The right wheel module of a carrier hangs on two plates at its inner rail. The wheels push its outer rail up, and without help it would give, so this part ties that rail back to each plate.

Datum: the plate's outer face, at the level of the rails' tops.
- The plate rises 80 mm from there and is 90 mm wide. Two M12 bolts sit on its centreline, 24 and 56 mm up, with heads 26.6 mm across. A post of the module stands at the plate's edge nearer the wheel.
- The inner rail's top reaches from the plate to 18 mm out; the outer rail's top spans 248 to 278 mm.
- A sheet cover's back lies at 276.6 mm and must not be touched.
- The drive chains loop round the part: stay under 80 mm high, and don't reach below the rails' tops.
- The drive motor's underside is 73 mm up over the rear part, and the pump's hoses cross the front one about 54 mm up: stay below these too.
- Load: up to 1.9 kN upwards at the outer rail's middle, 263 mm out, if one part takes it all.
- Outdoors. Two per machine.

This is a cantilever: 1,900 N × 263 mm = 500 N m at the plate. Height resists it best, and there is room above the rails, so I stand a 25 × 40 × 2 mm box tube on edge. Its section modulus is about 2,390 mm³, which gives 209 MPa, within S355. Laid flat, the same tube would reach 274 MPa.

It lies on both rails' tops and butts against the plate, so three welds hold it and no bracket is needed. It stands flush with the plate's edge beside the post, 6.7 mm clear of the bolts' heads. At 40 mm high it uses half the plate's height and stays well below the chains' upper runs, 33 mm below the motor and about 14 mm below the hoses.

The length is 270 mm. That covers 22 of the outer rail's 30 mm and leaves 6.6 mm to the cover. The tube is sawn square, without holes, and painted with the frame. Since it is welded inside the chains' loops, each chain has to be closed round it with a joining link.

The part in CadQuery (millimetres):

```python
"""Mount tie, about its own middle: the plate's face is at x = -135, the rails' tops are at z = -20."""

import cadquery as cq

TUBE_W = 25
FRAME_WALL = 2
MOUNT_TIE_H, MOUNT_TIE_L = 40, 270  # a tie on each mount plate carries the right module's outer rail; the chain runs round it


def tube(w, h, wall, length):
    """Box section along x."""
    outer = cq.Workplane("XY").box(length, w, h).edges("|X").fillet(2 * wall)
    bore = cq.Workplane("XY").box(length, w - 2 * wall, h - 2 * wall).edges("|X").fillet(wall)
    return outer.cut(bore)


result = tube(TUBE_W, MOUNT_TIE_H, FRAME_WALL, MOUNT_TIE_L)
```
